Design a robot's forearm. Datum: wrist centre, x toward the elbow, y along the wrist axis.

Elbow end: a collar's face at x = 301, with a 56 mm spigot 3 high, four M5 threads on a 70 circle and a 5 mm dowel.

Wrist end: a reducer seats at y = 37, facing +y; body 50, six M3 on 56. Opposite, a 52 mm bearing sits 5.5 deep from y = −37. Between them turns the wrist, 56 wide; at ±120° its corner swings back to x = 56.7.

The wrist motor, 40 square and 95 long, lies across at x = 87. Its plate sits on y = 37 with two M4 at x = 54, z = ±13. Covers close both sides at y = ±48, with six M3 screws each. Two 5 mm leads run inside from the elbow, through a rubber bung at x = 143 to 155, to clips on two M5 posts at x = 54, z = ±15 on y = −37.

On top, an air manifold takes an M4 at x = 130, and accessories another at x = 84, y = 12. Two 4 mm gauge pins zero the joints: one along x at y = 49 in the elbow end, one along y at x = 35 in the bearing's cheek.

Peak load: 400 N, 163 mm in front of the wrist. Weight here loads every joint behind. 1,000 a year.

Light, hollow and forked: one A356 sand casting does it, with a core for tube, motor bay and fork gap.

The tube tapers from 86 mm at the collar to 41 at x = 156, where its bore is 31. That section sees 400 × (163 + 156) = 128 N m, and 128,000/4,555 = 28 MPa, which A356 carries. The bore leaves ample room for the leads.

The cheeks stand 60 apart, so the wrist has 2 mm on each side. The gap ends at x = 60, which clears the swinging corner by 3.3 mm. The crotch is cut back in a curve above and below.

The 50 mm reducer bore runs through both cheeks in one pass, and the bearing seat is then bored from the other side. Pockets in the cheeks take the drive and leave a 4.5 mm rim for the covers.

The fork bars a straight way to the four root screws. Open notches in the sides let them in behind an 8 mm flange.

CAD program (CadQuery, mm):

```python
"""Forearm."""

import math
import cadquery as cq

X, Y, Z = cq.Vector(1, 0, 0), cq.Vector(0, 1, 0), cq.Vector(0, 0, 1)


class Pad:
    """A milled face, w x h with corners r, cleared to "over" above it."""

    def __init__(self, name, way, at, w, h, r, over):
        self.name, self.way, self.at, self.w, self.h, self.r, self.over = name, way, at, w, h, r, over


class Seat:
    """A bore, H7 (the bearing's M7), with a lead-in."""

    def __init__(self, name, way, at, d, depth):
        self.name, self.way, self.at, self.d, self.depth = name, way, at, d, depth


class Holes:
    """Equal holes; kind: drill, ream, ream through, tap, tap through."""

    def __init__(self, name, way, points, d, depth, kind):
        self.name, self.way, self.points, self.d, self.depth, self.kind = name, way, points, d, depth, kind


def ring(centre, axis, pcd, count, start=0):
    """Points evenly spaced on a bolt circle about X, Y or Z."""
    u, v = (Y, Z) if axis == X else (X, Z) if axis == Y else (X, Y)
    turns = [math.radians(start + 360 * k / count) for k in range(count)]
    return [cq.Vector(centre) + (u * math.cos(t) + v * math.sin(t)) * (pcd / 2) for t in turns]


def round_pad(name, way, at, d, over):
    return Pad(name, way, at, d, d, d / 2, over)


def flanks(circles):
    """For an outline drawn anticlockwise round circles (x, y, r): the way that each straight side faces, in degrees."""
    pairs = zip(circles, circles[1:] + circles[:1])
    return [math.degrees(math.atan2(b[1] - a[1], b[0] - a[0]) - math.acos((a[2] - b[2]) / math.dist(a[:2], b[:2]))) for a, b in pairs]


def on_arc(circle, angle, inset=0):
    x, y, r = circle
    return x + (r - inset) * math.cos(math.radians(angle)), y + (r - inset) * math.sin(math.radians(angle)), angle


def on_flank(circles, k, part, inset):
    between = [a + (b - a) * part for a, b in zip(circles[k], circles[(k + 1) % len(circles)])]
    return on_arc(between, flanks(circles)[k], inset)


FOREARM_L = 450
STOCK, DRAFT = 2.5, 1.5  # on cast faces that are machined; degrees
SLOPE = math.tan(math.radians(DRAFT))
LEAD = 0.5  # lead-in chamfer
PRESS = 0.01  # on the diameter of a bearing's journal (k5) and of its seat (M7); more would use up a thin ring's clearance
PITCH = {3: 0.5, 4: 0.7, 5: 0.8, 6: 1, 8: 1.25}
CLEAR = {3: 3.4, 4: 4.5, 5: 5.5, 6: 6.6}
DOWEL_D = 5
DOWEL_ROOM = 7
ZERO_D = 4  # a gauge pin across the joint zeroes J4, which turns the forearm about x, at a quarter turn, and J5, which turns the wrist, at 0
OUTPUT_PILOT = 3
BEARING = (40, 52, 7)
J5_UNIT_BODY, J5_UNIT_FLANGE, J5_UNIT_PCD, J5_UNIT_N = 50, 62, 56, 6  # flat size 17, 62 x 24
J5_CENTRES = 87
NOSE_X = -117
CAP_EDGE = 3.7
J4_ZERO_R = 49
BAND_L = 32
ROOT_X, ROOT_R, ROOT_T, ROOT_PCD, ROOT_PILOT = FOREARM_L + NOSE_X - BAND_L, 43, 8, 70, 56
TUBE_ROOT = [(ROOT_X - 8, ROOT_R), (286, 39), (277, 32), (262, 28.5)]  # x, radius
TUBE_NECK, NECK_BEAD = [(156, 20.5), (146, 22), (139, 26.5), (133, 31)], [(129, 29.8), (124, 29)]
TUBE_ROOM = [(ROOT_X + 6, 21), (272, 21), (255, 23), (156, 15.5), (142, 17.5), (128, 24), (100, 24)]
FORK = [(0, 0, 41), (J5_CENTRES, 0, 35)]
FORK_Y, FORK_GAP_Y, CROTCH_X, CROTCH_R, FORK_SINK = 48, 30, 60, 13, 2
FORK_WALL, FORK_FLOOR_Y = 4.5, 37
WRIST_COVER_SCREWS = [on_arc(FORK[0], 180, CAP_EDGE), on_arc(FORK[1], 0, CAP_EDGE)] + [on_flank(FORK, k, t, CAP_EDGE) for k in (0, 1) for t in (0, 1)]
ROOT_FACE = round_pad("root", X, (ROOT_X, 0, 0), 112, 4)
ROOT_SEAT = Seat("root pilot", X, ROOT_FACE.at, ROOT_PILOT, OUTPUT_PILOT + 0.5)
ROOT_HOLES = Holes("root screws", X, ring(ROOT_FACE.at, X, ROOT_PCD, 4, 45), CLEAR[5], ROOT_T, "drill")
ROOT_DOWEL = Holes("dowel", X, ring(ROOT_FACE.at, X, ROOT_PCD, 1, 90), DOWEL_D, DOWEL_ROOM, "ream")
ROOT_NOTCHES = [Pad("screw notch", Y * math.copysign(1, p.y), (ROOT_X - ROOT_T - 11, math.copysign(abs(p.y) - 4.7, p.y), p.z), 22, 14.5, 3, 19) for p in ROOT_HOLES.points]  # the fork bars the way to round counterbores
NECK_NOTCHES = [Pad("neck notch", Y * s, (143, 15 * s, 24 * t), 12, 12, 3, 14) for s in (-1, 1) for t in (-1, 1)]
FORK_FACES = [Pad("cover face", Y * s, (40, FORK_Y * s, 0), 172, 90, 35, 4) for s in (-1, 1)]
FORK_THREADS = [Holes("cover screws", Y * s, [cq.Vector(x, FORK_Y * s, z) for x, z, _ in WRIST_COVER_SCREWS], 3, 7, "tap") for s in (-1, 1)]
FORK_FLOORS = [round_pad("cheek floor", Y * s, Y * (FORK_FLOOR_Y * s), J5_UNIT_FLANGE + 1, 4) for s in (-1, 1)]
FORK_SHELVES = [Pad("shelf", Y * s, (55, FORK_FLOOR_Y * s, 0), 30, 46, 6, 4) for s in (-1, 1)]
J5_UNIT_SEAT = Seat("reducer seat", Y, Y * FORK_FLOOR_Y, J5_UNIT_BODY, 2 * FORK_FLOOR_Y)
J5_UNIT_THREADS = Holes("reducer screws", Y, ring(J5_UNIT_SEAT.at, Y, J5_UNIT_PCD, J5_UNIT_N), 3, 8, "tap through")
TRUNNION_BEARING_SEAT = Seat("bearing seat", -Y, Y * -FORK_FLOOR_Y, BEARING[1] - PRESS, 5.5)
J5_PLATE_THREADS = Holes("motor plate screws", Y, [cq.Vector(54, FORK_FLOOR_Y, z) for z in (-13, 13)], 4, 8, "tap through")
FORK_CLIP_THREAD = Holes("cable clips", -Y, [cq.Vector(54, -FORK_FLOOR_Y, z) for z in (15, -15)], 5, 8, "tap through")
FORK_BOSS = Holes("accessory thread", Z, [cq.Vector(84, 12, 36.5)], 4, 4, "tap")
FORK_BOSS_R, FORK_BOSS_H, FORK_BOSS_TAIL = 7, 6, [(84, 9, 2.5), (84, -13, 4)]  # a round head, and a tail that widens from its waist
MANIFOLD_FACE = round_pad("manifold seat", Z, (130, 0, 31.5), 15, 3)
MANIFOLD_THREAD = Holes("manifold", Z, [cq.Vector(MANIFOLD_FACE.at)], 4, 11, "tap through")
ROOT_ZERO = Holes("J4 zero", X, [cq.Vector(ROOT_X, J4_ZERO_R, 0)], ZERO_D, ROOT_T, "ream through")
J5_ZERO_R = 35
FORK_ZERO = Holes("J5 zero", -Y, [cq.Vector(J5_ZERO_R, -FORK_FLOOR_Y, 0)], ZERO_D, FORK_FLOOR_Y - FORK_GAP_Y, "ream through")


def facing(way, at=(0, 0, 0)):
    """The plane through at that looks along way; its x is the piece's x, or y if it looks along x."""
    return cq.Plane(cq.Vector(at), Y if abs(way.x) > 0.999 else X - way * way.x, way)


def across(y):
    """The plane at y, with the piece's x and z as its axes."""
    return cq.Plane(Y * y, X, -Y)


def outline(plane, circles, inset=0):
    """A band stretched round circles (x, y, r) on a plane."""
    ways = flanks(circles)
    band = cq.Workplane(plane).moveTo(*on_arc(circles[0], ways[-1], inset)[:2])
    for k, circle in enumerate(circles):
        start, sweep = ways[k - 1], (ways[k] - ways[k - 1]) % 360
        band = band.threePointArc(*(on_arc(circle, start + sweep * t, inset)[:2] for t in (0.5, 1)))
        band = band.lineTo(*on_arc(circles[(k + 1) % len(circles)], ways[k], inset)[:2])
    return band.close()


def turned(*points):
    """A body of revolution about z from its (radius, z) corners."""
    return cq.Workplane("XZ").polyline(points).close().revolve(360, (0, 0, 0), (0, 1, 0)).val()


def boss(way, at, d, length, stock=STOCK):
    """A round cast boss whose face will be machined at at."""
    return cq.Solid.makeCone(d / 2 + length * SLOPE, d / 2, length, cq.Vector(at) + way * (stock - length), way)


def face_off(pad):
    if pad.w == pad.h == 2 * pad.r:
        room = cq.Workplane("XY").circle(pad.r).extrude(pad.over)
    else:
        room = cq.Workplane("XY").box(pad.w, pad.h, pad.over, centered=(True, True, False)).edges("|Z").fillet(pad.r)
    return room.val().moved(cq.Location(facing(pad.way, pad.at)))


def bore(seat):
    r = seat.d / 2
    room = turned((0, 0), (r + LEAD, 0), (r, -LEAD), (r, -seat.depth), (0, -seat.depth))
    return room.moved(cq.Location(facing(seat.way, seat.at)))


def pilot_hole(holes):
    """Diameter and depth of the drill that goes before a tap or a reamer."""
    if holes.kind.startswith("ream"):
        return holes.d - 0.2, holes.depth + 1
    return holes.d - PITCH[holes.d], holes.depth + 3 * PITCH[holes.d]


def drill(holes):
    r, floor = holes.d / 2, [(0, -holes.depth)]
    if holes.kind in ("tap", "ream"):
        d, depth = pilot_hole(holes)
        floor = [(d / 2, -holes.depth), (d / 2, -depth), (0, -depth - d / 2 * math.tan(math.radians(20)))]
    room = turned((0, 0), (r, 0), (r, -holes.depth), *floor)
    return cq.Compound.makeCompound([room.moved(cq.Location(facing(holes.way, p))) for p in holes.points])


def forearm_skin():
    taper = (cq.Vector(*TUBE_NECK[0]) - cq.Vector(*TUBE_ROOT[-1])).normalized()
    half = (
        cq.Workplane("XY")
        .moveTo(*TUBE_ROOT[0])
        .spline(TUBE_ROOT[1:], tangents=[(-1, 0), taper], includeCurrent=True)
        .lineTo(*TUBE_NECK[0])
        .spline(TUBE_NECK[1:], tangents=[taper, (-1, 0)], includeCurrent=True)
        .spline(NECK_BEAD, tangents=[(-1, 0), (-1, 0)], includeCurrent=True)
        .lineTo(95, NECK_BEAD[-1][1])
        .lineTo(95, 0)
        .lineTo(ROOT_X + STOCK, 0)
        .lineTo(ROOT_X + STOCK, ROOT_R)
        .close()
    )
    tube = cq.Workplane(obj=cq.Face.makeFromWires(half.val()).clean()).revolve(360, (0, 0, 0), (1, 0, 0))
    stations = [(FORK_Y + STOCK, 0), (FORK_GAP_Y - 2, 0), (FORK_GAP_Y - 6, FORK_SINK)]  # the cheeks stand proud of the middle
    sections = [(-y, inset) for y, inset in stations] + stations[::-1]
    fork = cq.Solid.makeLoft([outline(across(y), FORK, inset).val() for y, inset in sections], True)
    lug = outline(facing(X, X * (ROOT_X + STOCK)), [(J4_ZERO_R, 0, 4.5), (ROOT_R - 6, 0, 9)]).extrude(-(ROOT_T + STOCK - 1))  # zero lug of J4
    top = FORK_BOSS.points[0]
    head = cq.Solid.makeCone(FORK_BOSS_R + FORK_BOSS_H / 4, FORK_BOSS_R, FORK_BOSS_H, top - Z * FORK_BOSS_H, Z)
    tail = cq.Solid.makeLoft([outline(facing(Z, Z * (top.z - h)), FORK_BOSS_TAIL, -h / 4).val() for h in (FORK_BOSS_H, 0)], True)
    return tube.union(fork).union(lug).union(boss(Z, MANIFOLD_FACE.at, 12, 8)).union(head).union(tail)


def fork_gap():
    gap = cq.Workplane("XY").box(2 * CROTCH_X, 2 * FORK_GAP_Y, 2 * (FORK[0][2] + 4)).edges("|Z").fillet(3)
    x, z, side = CROTCH_X + CROTCH_R, FORK[1][2] + 1.5 - CROTCH_R, CROTCH_R + 5
    crotch = (  # the crotch is rounded above and below
        cq.Workplane("XZ")
        .moveTo(x, z + CROTCH_R)
        .threePointArc(on_arc((x, z, CROTCH_R), 135)[:2], (x - CROTCH_R, z))
        .lineTo(x - side, z)
        .lineTo(x - side, z + side)
        .lineTo(x, z + side)
        .close()
        .extrude(FORK_GAP_Y, both=True)
    )
    return gap.union(crotch).union(crotch.mirror("XY"))


def forearm_room():
    room = cq.Workplane("XY").polyline([*TUBE_ROOM, (TUBE_ROOM[-1][0], 0), (TUBE_ROOM[0][0], 0)]).close().revolve(360, (0, 0, 0), (1, 0, 0))
    for s, shelf in zip((-1, 1), FORK_SHELVES):  # a pocket in each cheek, with the covers' bosses and raised seats
        plane = across(s * (FORK_FLOOR_Y - 1.5))
        raised = -s * (STOCK + 1)
        pocket = (
            outline(plane, FORK, FORK_WALL)
            .extrude(-s * 18)
            .cut(cq.Workplane(plane).pushPoints([spot[:2] for spot in WRIST_COVER_SCREWS]).circle(CAP_EDGE).extrude(-s * 18))
            .cut(cq.Workplane(plane).circle(J5_UNIT_FLANGE / 2 - 0.5).extrude(raised))
            .cut(cq.Workplane(plane).center(shelf.at[0], 0).rect(shelf.w - 4, shelf.h - 4).extrude(raised).edges("|Y").fillet(shelf.r))
        )
        room = room.union(pocket)
    bay = (  # bay of the J5 motor
        cq.Workplane("XZ")
        .center(J5_CENTRES, 0)
        .circle(FORK[1][2] - FORK_SINK - FORK_WALL - 1)
        .extrude(FORK_Y, both=True)
        .cut(cq.Workplane("XY").box(2 * (CROTCH_X + FORK_WALL), 2 * FORK_Y + 2, 80))
    )
    reducer = cq.Workplane("XZ").circle(J5_UNIT_BODY / 2 - STOCK).extrude(FORK_Y, both=True)
    return room.union(bay).union(reducer)


forearm = forearm_skin().cut(fork_gap()).cut(forearm_room())
for pad in (ROOT_FACE, MANIFOLD_FACE, *ROOT_NOTCHES, *NECK_NOTCHES, *FORK_FACES, *FORK_FLOORS, *FORK_SHELVES):
    forearm = forearm.cut(face_off(pad))
for seat in (ROOT_SEAT, J5_UNIT_SEAT, TRUNNION_BEARING_SEAT):
    forearm = forearm.cut(bore(seat))
for holes in (ROOT_HOLES, ROOT_DOWEL, *FORK_THREADS, J5_UNIT_THREADS, J5_PLATE_THREADS, FORK_CLIP_THREAD, FORK_BOSS, MANIFOLD_THREAD, ROOT_ZERO, FORK_ZERO):
    forearm = forearm.cut(drill(holes))

result = forearm
```
